A small quadcopter flies into walls; your piece keeps one propeller off them. Heights are from the craft's floor, radii from the motor's axis, and x points outward from the craft; mm.

The propeller disc has radius 18, its blades lie between z 22.9 and 25, and its 3.1 hub starts at z 20.5. Below it is a collar, 8.8 across, with its top at z 20 and a 4.8 bore. The motor fills the space under z 18.8. At ±110 degrees from x the bore widens below z 19.55 to radius 2.8 at z 19.15, over a width of 1.9. A keyway 1.1 wide runs along +x to radius 3.1.

Walls may come from any side within 45 degrees of x. The worst knock is 0.19 J. A parent must be able to swap the piece by hand once the propeller is off. We use 800,000 a year, from tools without side slides.

Knocks call for something that bends and comes back, so I use moulded nylon, PA6, with foam outside it. An arc from radius 19 to 22 spans 140 degrees, well over the 90 asked for. It lies between z 17.5 and 20, 2.9 mm below the blades.

Two struts, 3 wide, carry it at the same height. They start from a skirt round the outer half of the collar, which takes the push. The skirt hangs on the clip by a single bridge along +x, narrow at the clip. Joined all round, it would stiffen the clip, and the nubs could hardly draw in.

The middle is a spring clip. A 4.7 mm spigot enters the bore, and two nubs reach 0.3 mm under its edge at ±110 degrees. A 1.7 mm slit lets the spigot close; pinching the two ears beside it draws the nubs in. A key along +x holds the arc outward. The flange is open above each nub, so the tool needs no slide there.

A plain arc of 1.1 mm rod, level with the blades on struts at z 20.7, would fail the worst knock. A push on it acts 3.3 mm above the struts and curls them upward. At about 2 N they meet the blades, with only some 0.001 J of the 0.19 J taken up. Thicker rods alone won't do: the nubs let go at 25 N at most and sit 2 mm from the edge on which the clip tips, so some 12 N at z 24, 4 mm above the collar, tips it out.

So the guard stays below the blades, and foam takes the knock. Outside the arc a band of expanded polypropylene (20 g/l) is glued on, 8 high with its middle at z 18.75, out to radius 36 and over 140 degrees. I ask for it as a piece of its own, cut from 8 mm sheet; the model below is the nylon alone. An arc only 2.5 high would cut into the foam at about 10 N and take up 0.14 J at most, so a web 0.8 thick backs the band over its whole height. Four such guards add about 4 g to the craft's 18 g, so the knock grows to 0.23 J. At 0.1 MPa that crushes 2300 mm³ of foam: the wall comes in by about 9 mm and stops 9 mm short of the disc. The push, about 40 N, runs level with the collar, so it doesn't tip the clip, and it bends the struts to some 25 MPa, where moist nylon bears 45. Grazing knocks must still be tried, for they turn the guard against its small key and strain the bridge.

The bridge is also weak against a pull upward on the arc. The nubs hold the clip with up to 25 N at 2 mm, or 50 N mm, and some 40 of these pass through the bridge where it is 1.8 wide and 1.3 high. That makes about 80 MPa, which would bend it for good. So the leaflet must tell parents to pinch the ears and lift the guard there, never by the arc or the foam.

The foam has its price. The craft grows from 82 to 111 mm across, and at 22 g its full lift on a half-empty cell falls from 1.6 to 1.3 times its weight. The lead engineer must take both into the craft's figures.

The part in FreeCAD (millimetres):

```python
"""Guard. About the motor's axis, at its height in the craft; x points outward."""

import math
import FreeCAD as App
import Part
from FreeCAD import Vector

DRAFT = 1
LEAD_IN = 0.3
MOTOR_L = 15
MOTOR_Z = 3.8
MOTOR_TOP = MOTOR_Z + MOTOR_L
LIP_Z = MOTOR_TOP + 0.2  # underside of the collar's lip, 0.2 above the motor
COLLAR_TOP = 20
COLLAR_HOLE = 4.8
THROAT_Z = 19.55
KEY_W = 1
KEY_R = 3
CATCH = 0.3  # how far the nubs reach under the collar's edge
GUARD_R, GUARD_IN, GUARD_Z, GUARD_SPAN = 22, 19, 17.5, 140  # the arc; its top is level with the collar's
BACK_T, BACK_Z, BACK_TOP = 0.8, 14.75, 22.75  # the web behind the foam band, as high as the band
COLLAR_R, SKIRT_PLAY, SKIRT_R = 4.4, 0.1, 6
STRUT_W, STRUT_ANGLE = 3, 37.5
NECK_R, NECK_W, ROOT_R, ROOT_W = 2.2, 1, 5.5, 4  # the bridge from clip to skirt
RING_D, RING_BORE, RING_TOP, RING_EDGE = 5.4, 3.6, 21.3, 0.2
LUG_W, LUG_R, KEY_LUG_W, KEY_LUG_R = 3, 4, 1.3, 3.2
SPIGOT_D, SPIGOT_Z, SLIT_W, NAIL_NOTCH = COLLAR_HOLE - 0.1, MOTOR_TOP + 0.1, 1.7, 0.4
NUB_W, NUB_ANGLE, NUB_R, NUB_Z = 1.3, 110, COLLAR_HOLE / 2 + CATCH, THROAT_Z - CATCH
ORIGIN, AXIS = Vector(0, 0, 0), Vector(0, 0, 1)


def taper(height, angle=DRAFT):
    return height * math.tan(math.radians(angle))


def profile(*points):
    """A half section through the points (r, z), to be revolved about z."""
    corners = [Vector(r, 0, z) for r, z in points]
    return Part.Face(Part.makePolygon(corners + corners[:1]))


def revolved(section, span=360):
    """The half section revolved about z, with the middle of its span at +x."""
    return section.rotated(ORIGIN, AXIS, -span / 2).revolve(ORIGIN, AXIS, span)


def drafted(x0, x1, half, top, z, lean=DRAFT):
    """A block from x0 to x1 and half to each side, from its top down to z, with walls that lean inward."""
    depth = top - z
    inset = taper(depth, lean)
    block = Part.makeWedge(x0, 0, -half, -half + inset, x0 + inset,
                           x1, depth, half, half - inset, x1 - inset)
    block.rotate(ORIGIN, Vector(1, 0, 0), -90)  # the wedge narrows along y; turn that down
    block.translate(Vector(0, 0, top))
    return block


def at_nubs(shape):
    """Two copies of a feature, one at each of the guard's nubs."""
    return [shape.rotated(ORIGIN, AXIS, side * NUB_ANGLE) for side in (1, -1)]


def nub_segment(section, width):
    """A slice of a ring of that section, along +x."""
    return revolved(section, 180).common(Part.makeBox(COLLAR_HOLE, width, RING_TOP, Vector(0, -width / 2, 0)))


def key(z):
    """The round-ended key under the guard's outer lug"""
    r = KEY_W / 2
    x0, x1 = r, KEY_R - r
    outline = Part.Wire([
        Part.LineSegment(Vector(x0, -r, z), Vector(x1, -r, z)).toShape(),
        Part.Arc(Vector(x1, -r, z), Vector(KEY_R, 0, z), Vector(x1, r, z)).toShape(),
        Part.LineSegment(Vector(x1, r, z), Vector(x0, r, z)).toShape(),
        Part.Arc(Vector(x0, r, z), Vector(0, 0, z), Vector(x0, -r, z)).toShape(),
    ])
    return Part.Face(outline).extrude(Vector(0, 0, COLLAR_TOP - z))


def nub_windows():
    """The flange is left open over each nub, so that the nub is moulded without an undercut"""
    half = NUB_W / 2 + taper(RING_TOP - NUB_Z, 3) + 0.02
    return at_nubs(drafted(RING_BORE / 2 + 0.1, RING_BORE / 2 + 2.1, half, RING_TOP, NUB_Z, 3))


def lug(x, length, width):
    """A lug from x on, with rounded upright edges."""
    box = Part.makeBox(length, width, RING_TOP - COLLAR_TOP, Vector(x, -width / 2, COLLAR_TOP))
    return box.makeFillet(RING_EDGE, [e for e in box.Edges if e.BoundBox.ZLength > 1])


def guard_ring():
    """A spring clip. Its spigot slips into the collar, and two nubs snap under the lip; their slopes let it on and off with 10 to 25 N"""
    spigot, root = SPIGOT_D / 2, RING_BORE / 2 + 0.2
    nub = profile((root, SPIGOT_Z), (spigot, SPIGOT_Z), (NUB_R, NUB_Z), (root, NUB_Z + NUB_R - root))
    ring = Part.makeCylinder(RING_D / 2, RING_TOP - COLLAR_TOP, Vector(0, 0, COLLAR_TOP))
    ring = ring.makeChamfer(RING_EDGE, [e for e in ring.Edges if e.CenterOfMass.z > RING_TOP - 0.01])
    ring = ring.cut(nub_windows())
    ring = ring.fuse(revolved(profile((0, SPIGOT_Z), (spigot - LEAD_IN / 2, SPIGOT_Z), (spigot, SPIGOT_Z + LEAD_IN),
                                      (spigot, RING_TOP), (0, RING_TOP)))).removeSplitter()
    ring = ring.multiFuse(at_nubs(nub_segment(nub, NUB_W))).removeSplitter()
    # lugs, the outer one over the keyway
    ring = ring.multiFuse([lug(-LUG_R, LUG_R, LUG_W), lug(0, KEY_LUG_R, KEY_LUG_W)]).removeSplitter()
    ring = ring.fuse(key(LIP_Z)).removeSplitter()  # keeps the arc outward
    # a notch for a finger nail
    notch = profile((-LUG_R, COLLAR_TOP), (NAIL_NOTCH - LUG_R, COLLAR_TOP), (-LUG_R, COLLAR_TOP + NAIL_NOTCH))
    notch.translate(Vector(0, -LUG_W, 0))
    ring = ring.cut(notch.extrude(Vector(0, 2 * LUG_W, 0)))
    # the slit parts the inner lug into two ears; pinched, they draw the nubs in
    slit = Part.makeBox(LUG_R, SLIT_W, RING_TOP - SPIGOT_Z, Vector(-LUG_R, -SLIT_W / 2, SPIGOT_Z))
    return ring.cut(slit).removeSplitter()


# The tool parts at the collar's top, from which the round walls of arc and skirt and the struts lean inward; ends, bridge and clip are upright
lean, above, below = taper(COLLAR_TOP - GUARD_Z), taper(BACK_TOP - COLLAR_TOP), taper(GUARD_Z - BACK_Z)
back, inside = GUARD_R - BACK_T, COLLAR_R + SKIRT_PLAY
arc = profile((GUARD_IN, COLLAR_TOP), (GUARD_IN + lean, GUARD_Z), (back, GUARD_Z), (back + below, BACK_Z), (GUARD_R - lean - below, BACK_Z),
              (GUARD_R, COLLAR_TOP), (GUARD_R - above, BACK_TOP), (back + above, BACK_TOP), (back, COLLAR_TOP))
skirt = profile((inside, COLLAR_TOP), (SKIRT_R, COLLAR_TOP), (SKIRT_R - lean, GUARD_Z), (inside + lean, GUARD_Z))
start, end = SKIRT_R - 0.8, GUARD_IN + 1  # the struts run into skirt and arc
strut = drafted(start, end, STRUT_W / 2, COLLAR_TOP, GUARD_Z)

guard = revolved(arc, GUARD_SPAN)  # the foam band is glued to its outer face
struts = [strut.rotated(ORIGIN, AXIS, side * STRUT_ANGLE) for side in (1, -1)]
guard = guard.multiFuse([revolved(skirt, 180)] + struts).removeSplitter()  # the skirt bears on the outer half of the collar
# the bridge, narrow at the clip so that the clip still springs
bridge = Part.Face(Part.makePolygon([
    Vector(NECK_R, -NECK_W / 2, COLLAR_TOP),
    Vector(ROOT_R, -ROOT_W / 2, COLLAR_TOP),
    Vector(ROOT_R, ROOT_W / 2, COLLAR_TOP),
    Vector(NECK_R, NECK_W / 2, COLLAR_TOP),
    Vector(NECK_R, -NECK_W / 2, COLLAR_TOP),
])).extrude(Vector(0, 0, RING_TOP - COLLAR_TOP))
guard = guard.fuse(bridge).removeSplitter()
guard = guard.fuse(guard_ring()).removeSplitter()
guard = guard.cut(Part.makeCylinder(RING_BORE / 2, RING_TOP - SPIGOT_Z, Vector(0, 0, SPIGOT_Z)))

result = guard.removeSplitter()
Part.show(result)
```
